Design the body of a throwaway 4.5 ml freezer vial, five million yearly. Depths are from the rim's top.

A polypropylene screw plug reaches 8.3 mm deep. Its right-hand, single-start thread has 3.2 mm pitch, 10.8 mm over 9.6 mm, with 1.8 mm crests and 20° flanks, and pulls up to 170 N. Above it, a cone widens from 9.6 mm at 1.3 mm deep to an 11.4 mm collar at 0.6 mm. If overtightened by 0.15 mm, the cone must land. A soft washer, flat from 11.4 to 12.5 mm across, takes the rim 0.3 mm deep.

Outside, it enters 12.7 mm rack holes and a round-bottomed 17,000 g centrifuge cup, 11.7 mm widening to 12.4 mm, 64 mm deep. Length: 85 mm at most.

An 8.8 mm pipette collar must pass. Show the level from 1.0 to 4.5 ml by 0.1. Contents swell 9% on freezing; autoclaving reaches 121 °C.

The contents must be visible and the tube must bear 121 °C, so it is clear medical polypropylene, injection moulded through a gate in the bottom. The outside tapers from 12.5 to 11.6 mm to follow the cup, which also gives the mould its draft.

The wall is about 1 mm, and 0.7 mm in the neck. At 81.5 mm long, the tube keeps about 5.5 ml under the plug, enough for 4.9 ml of ice.

The neck steps out to 11.0 mm and carries a ridge down to 9.8 mm, overlapping the plug's thread by 0.5 mm a side. The core pin for the 10.3 mm bore leaves through that ridge and stretches it about 5%; without the step, a ridge of this height would stretch 13%.

The rim is a round bead 0.5 mm wide, so it presses a narrow band into the washer. The seat below it has the cone's slope. The 36 ticks stand 0.05 mm proud with 45° flanks, so they slip out of a one-piece cavity.

The part in CadQuery (millimetres):

```python
"""Tube. plain_neck leaves out the ridge, as the mould draws the thread that its unscrewing sleeve forms.

Z runs up from the gate's pip at 0 to the rim's top at TUBE_L, from which the brief's depths run down.
"""

from math import pi, radians, sqrt, tan
import cadquery as cq

TUBE_L = 81.5
TUBE_D = 12.5
BOTTOM_D = 11.6
FLOOR_D = 9.6
FLOOR_T = 1.2  # leaves a full wall over the gate's flat
BORE_D = 10.3  # the core pin has to pass the thread's ridge, which limits its taper
NECK_D = 11.0  # stepped out from the bore, to give the ridge its height
MOUTH_D = 11.5  # leaves a narrow round bead as the rim
MOUTH_L = 2.5  # plain lead above the thread
GATE_D = 1.0
GATE_H = 0.2
MARKS = range(1000, 4501, 100)
LONG_MARKS = (1000, 2000, 3000, 4000, 4500)
SHORT_TICK = (0.2, 29)  # width, arc
LONG_TICK = (0.3, 40)
TICK_END = -4
TICK_H = 0.05
PITCH = 3.2
RIDGE_D = 9.8  # inside the neck's ridge, which the core pin may stretch by 5% as it leaves
CREST_D = 10.8
PLUG_D = 9.6
CREST_W = 1.8
RIDGE_W = 0.7
FLANK = 20
FORM_DEPTH = 0.9  # of either thread, with its root in the wall
THREAD_Z = -4.2  # middle of the plug's upper crest at the front, from the cap's shoulder
THREAD_LEAD_IN = 0.4
SHANK_D = 8.0  # the ridge ends on the core pin's ramp, which runs from the bore in to this shank
PIN_RAMP = 2.0
RUN_OUT = 0.6  # spare neck under the plug
SEAL_T = 1.6
SQUEEZE = 0.3
OVERRUN = 0.15  # then the cone lands on its seat in the mouth, so the squeeze stays under 30%
COLLAR_D = 11.4
COLLAR_H = 0.3
CONE_H = 0.7
PLUG_L = 8.0
SHOULDER_Z = TUBE_L + SEAL_T - SQUEEZE
COLLAR_Z = -SEAL_T - COLLAR_H
TIP_Z = -SEAL_T - PLUG_L
NECK_Z = SHOULDER_Z + TIP_Z - RUN_OUT
BORE_Z = NECK_Z - THREAD_LEAD_IN
RIM_R = (TUBE_D - MOUTH_D) / 4
RIM_Z = TUBE_L - RIM_R
BOTTOM_Z = BOTTOM_D / 2
BOWL_Z = FLOOR_T + FLOOR_D / 2


def tube_radius(z):
    return (BOTTOM_D + (TUBE_D - BOTTOM_D) * (z - BOTTOM_Z) / (RIM_Z - BOTTOM_Z)) / 2


def level(microlitres):
    """Height of that volume in the round floor and the tapered bore."""
    r = FLOOR_D / 2
    taper = (BORE_D / 2 - r) / (BORE_Z - BOWL_Z)
    in_bore = microlitres - 2 / 3 * pi * r**3
    return BOWL_Z + ((r**3 + 3 * taper * in_bore / pi) ** (1 / 3) - r) / taper


def seat_z(d):
    """Height of that diameter on the mouth's seat, which has the slope of the cap's cone."""
    return SHOULDER_Z + COLLAR_Z - OVERRUN - CONE_H * (COLLAR_D - d) / (COLLAR_D - PLUG_D)


def thread(crest_r, root_r, crest_w, front_z, outline):
    """Three turns, trimmed to a revolved outline; the top one's crest passes the front at front_z."""
    root_w = crest_w + 2 * FORM_DEPTH * tan(radians(FLANK))
    start_z = front_z - 2.75 * PITCH  # the turns start at +X, a quarter turn past the front
    turn = (
        cq.Workplane("XZ")
        .polyline([(root_r, -root_w / 2), (crest_r, -crest_w / 2), (crest_r, crest_w / 2), (root_r, root_w / 2)])
        .close()
        .sweep(cq.Wire.makeHelix(PITCH, PITCH, crest_r), isFrenet=True)
        .translate((0, 0, start_z))
    )
    turns = turn.union(turn.translate((0, 0, PITCH))).union(turn.translate((0, 0, 2 * PITCH)))
    envelope = cq.Workplane("XZ").polyline(outline).close().revolve(360, (0, 0), (0, 1))
    return turns.intersect(envelope)


def neck_ridge():
    """It lies on the upper flank of the plug's thread, and runs out into the bore below and the mouth above."""
    r, root_r, top_z = RIDGE_D / 2, RIDGE_D / 2 + FORM_DEPTH, TUBE_L - MOUTH_L
    flank_z = SHOULDER_Z + THREAD_Z + CREST_W / 2 + (CREST_D - RIDGE_D) / 2 * tan(radians(FLANK))
    outline = [(BORE_D / 2, BORE_Z), (TUBE_D / 2, BORE_Z), (TUBE_D / 2, top_z),
               (SHANK_D / 2, top_z - 2 * THREAD_LEAD_IN), (SHANK_D / 2, BORE_Z + PIN_RAMP)]
    return thread(r, root_r, RIDGE_W, flank_z + RIDGE_W / 2, outline)


plain_neck = False

flat_r = sqrt(GATE_H * (BOTTOM_D - GATE_H))
tube = (
    cq.Workplane("XZ")
    # The gate's pip on a small flat
    .lineTo(GATE_D / 2, 0)
    .lineTo(GATE_D / 2, GATE_H)
    .lineTo(flat_r, GATE_H)
    # Round bottom, tapered wall and rim bead; then mouth, seat, neck, bore and floor
    .threePointArc((BOTTOM_D / 2 * sqrt(0.5), BOTTOM_Z - BOTTOM_D / 2 * sqrt(0.5)), (BOTTOM_D / 2, BOTTOM_Z))
    .lineTo(TUBE_D / 2, RIM_Z)
    .threePointArc((TUBE_D / 2 - RIM_R, TUBE_L), (MOUTH_D / 2, RIM_Z))
    .lineTo(MOUTH_D / 2, seat_z(MOUTH_D))
    .lineTo(NECK_D / 2, seat_z(NECK_D))
    .lineTo(NECK_D / 2, NECK_Z)
    .lineTo(BORE_D / 2, BORE_Z)
    .lineTo(FLOOR_D / 2, BOWL_Z)
    .threePointArc((FLOOR_D / 2 * sqrt(0.5), BOWL_Z - FLOOR_D / 2 * sqrt(0.5)), (0, FLOOR_T))
    .close()
    .revolve(360, (0, 0), (0, 1))
)

# Ticks, with sloping flanks that slip out of the cavity
for mark in MARKS:
    width, arc = LONG_TICK if mark in LONG_MARKS else SHORT_TICK
    z = level(mark)
    r = tube_radius(z)
    tick = (
        cq.Workplane("XZ")
        .polyline([(r - TICK_H, z - width / 2 - 2 * TICK_H), (r + TICK_H, z - width / 2),
                   (r + TICK_H, z + width / 2), (r - TICK_H, z + width / 2 + 2 * TICK_H)])
        .close()
        .revolve(arc, (0, 0), (0, 1))
        .rotate((0, 0, 0), (0, 0, 1), TICK_END - arc - 90)
    )
    tube = tube.union(tick)

if not plain_neck:
    tube = tube.union(neck_ridge())

result = tube
```
